Where the robot arm comes up through the deck of our cart, the thin plastic skin has a raw edge. Line the front half of that opening, and hold the skin up there: a hand may press beside it with 50 N.

Take the arm's vertical axis and the deck's top surface at that axis as datum. The opening has a radius of 111 mm. The skin is 3 mm thick, falls 2.5° toward the front, and starts to curve down about 217 mm ahead of the axis. The front skin ends 0.3 mm ahead of the axis, and another piece lines the rear half. A steel plate lies 96.5 mm below the datum and reaches 119 mm ahead of the axis. Inside, a 20 mm camera conduit leans in as it rises; 22 mm below the datum its centre is 91 mm from the axis, and 45 mm below about 94 mm. It slides as the arm moves, so nothing sharp may touch it.

It is bonded in from below. The front skin, with the collar in it, is then pushed onto the cart from the front, over the steel plate. The number is 20 a year.

A half collar lines the opening. Its bore has a radius of 104 mm, 3 mm outside the conduit at 22 mm depth, and it reaches 45 mm down with a 2.5 mm wall. A lip fills the skin's raw edge up to the surface and is rounded to 6 mm, so the conduit slides over it without chafing. At the bore's lower edge the conduit has no room left: 94 + 10 = 104 mm. A sharp edge would chafe it there, so this one is rounded to 2 mm. Behind the lip, a flange 8 mm wide is bonded under the skin.

The collar alone would hang from the skin. A leg of 22 × 8 mm therefore stands on the steel plate in front and takes the hand's load. From there a 7 mm rib runs forward under the skin to where it curves down. It is deep at the leg and shallow at its tip. The leg only stands on the plate and can't clamp it, so the rib works as a beam between the leg and the curve, 110 mm apart. The hand's 50 N bends it most midway, by 50 × 110 / 4 = 1375 N mm; it is 28 mm deep there, and the stress is 1.5 MPa. The stress is highest nearer the shallow tip: a hand 90 mm from the leg bends the rib by 50 × 90 × 20 / 110 = 818 N mm where it is only 16 mm deep, which makes 2.7 MPa. That is still little for PA12.

The leg's foot is level with the plate's top. If it were square, a leg printed slightly long would catch on the plate's edge as the skin is pushed on. The foot's rear edge therefore has a 2 mm chamfer, which rides up on the plate.

Collar, leg, rib and sloping bond faces in one piece would need a complex mould. PA12 powder printing makes them without one, which suits 20 a year; the visible face is filled and painted.

CAD program (CadQuery, mm):

```python
"""Front well. Half of the collar that lines the arm's opening and rounds its edge.

The arm's axis stands at x = 0, y = 4, and the deck's top surface there is at z = 532; the front is toward -y.
"""

import math
import cadquery as cq

WALL, SEAM_GAP, BOND = 3, 0.6, 0.1
SEAM_Y = 4
DECK_Z, DECK_FALL, DECK_EDGE_R = 532, 2.5, 32
NOSE_Y, NOSE_BULGE_Z, NOSE_BULGE_R, NOSE_PLAN_R = -250, 420, 420, 700
WELL_R, WELL_DEPTH, WELL_LIP_R = 104, 45, 6
RIB_T = 3.5
ARM_Y, SHOULDER_Z, SHOULDER_H = SEAM_Y, 598, 162.5
PEDESTAL_Z = SHOULDER_Z - SHOULDER_H


def sin(a):
    return math.sin(math.radians(a))


def cos(a):
    return math.cos(math.radians(a))


def tan(a):
    return math.tan(math.radians(a))


def across(corners, half):
    """The prism across the cart whose side view has these corners (y, z)."""
    return cq.Workplane("YZ").polyline(corners).close().extrude(half, both=True)


def bulge(front_y, centre_z, radius, inset):
    """All that lies behind a face which is curved both in plan and in side view."""
    axis_y = front_y + NOSE_PLAN_R
    start, middle, end = [
        (front_y + radius - (radius - inset) * cos(a), centre_z + (radius - inset) * sin(a))
        for a in (0, 10, 20)
    ]
    return (
        cq.Workplane("YZ")
        .moveTo(*start)
        .threePointArc(middle, end)
        .lineTo(front_y + 350, end[1])
        .lineTo(front_y + 350, centre_z)
        .close()
        .revolve(100, (axis_y, 0), (axis_y, 1))
        .rotate((0, axis_y, 0), (0, axis_y, 1), -50)
    )


def brow_body(inset):
    """The middle of the nose above the wheels, as far as the well reaches."""
    back = SEAM_Y + 30
    top = [DECK_Z - inset + (y - SEAM_Y) * tan(DECK_FALL) for y in (back, -300)]
    return (
        across([(back, 400), (back, top[0]), (-300, top[1]), (-300, 400)], 150)
        .intersect(bulge(NOSE_Y, NOSE_BULGE_Z, NOSE_BULGE_R, inset))
        .edges(cq.selectors.NearestToPointSelector((0, NOSE_Y, DECK_Z)))
        .fillet(DECK_EDGE_R - inset)
    )


lip, top, low, edge = WELL_R + WELL_LIP_R + 1 - 2 * BOND, DECK_Z + 20, DECK_Z - WELL_DEPTH, ARM_Y - WELL_R

well = (
    cq.Workplane("XZ", origin=(0, ARM_Y, 0))
    .moveTo(WELL_R + 2, low)
    .lineTo(WELL_R + 2.5, low)
    .lineTo(WELL_R + 2.5, DECK_Z - 17)
    .lineTo(lip + 8, DECK_Z - 11)
    .lineTo(lip + 8, top)
    .lineTo(WELL_R, top)
    .lineTo(WELL_R, low + 2)
    .threePointArc((WELL_R + 2 - 2 * cos(45), low + 2 - 2 * sin(45)), (WELL_R + 2, low))
    .close()
    .revolve(360, (0, 0), (0, 1))
)  # the conduit slides on the lower edge's round

leg = across(
    [(edge - 9, PEDESTAL_Z), (edge - 3, PEDESTAL_Z), (edge - 1, PEDESTAL_Z + 2), (edge - 1, top), (edge - 9, top)], 11
)  # its chamfer rides up on the steel plate
rib = across([(edge - 5, low - 10), (edge - 5, top), (NOSE_Y + 35, top), (NOSE_Y + 35, DECK_Z - 22)], RIB_T)

ring = (
    cq.Workplane("XY", origin=(0, ARM_Y, DECK_Z - 11))
    .circle(lip)
    .circle(WELL_R)
    .extrude(top - DECK_Z + 11)
    .intersect(brow_body(0))
)

seam_y = SEAM_Y - SEAM_GAP / 2
front_half = cq.Workplane("XY", origin=(-200, NOSE_Y, 0)).box(400, seam_y - NOSE_Y, 700, centered=False)

result = (
    well.union(leg)
    .union(rib)
    .intersect(brow_body(WALL + BOND))
    .union(ring)
    .intersect(front_half)
    .edges()
    .filter(
        lambda e: abs(math.hypot(e.positionAt(0.5).x, e.positionAt(0.5).y - ARM_Y) - WELL_R) < 0.01
        and e.BoundingBox().zmin > DECK_Z - 6
    )
    .fillet(WELL_LIP_R)
)
```
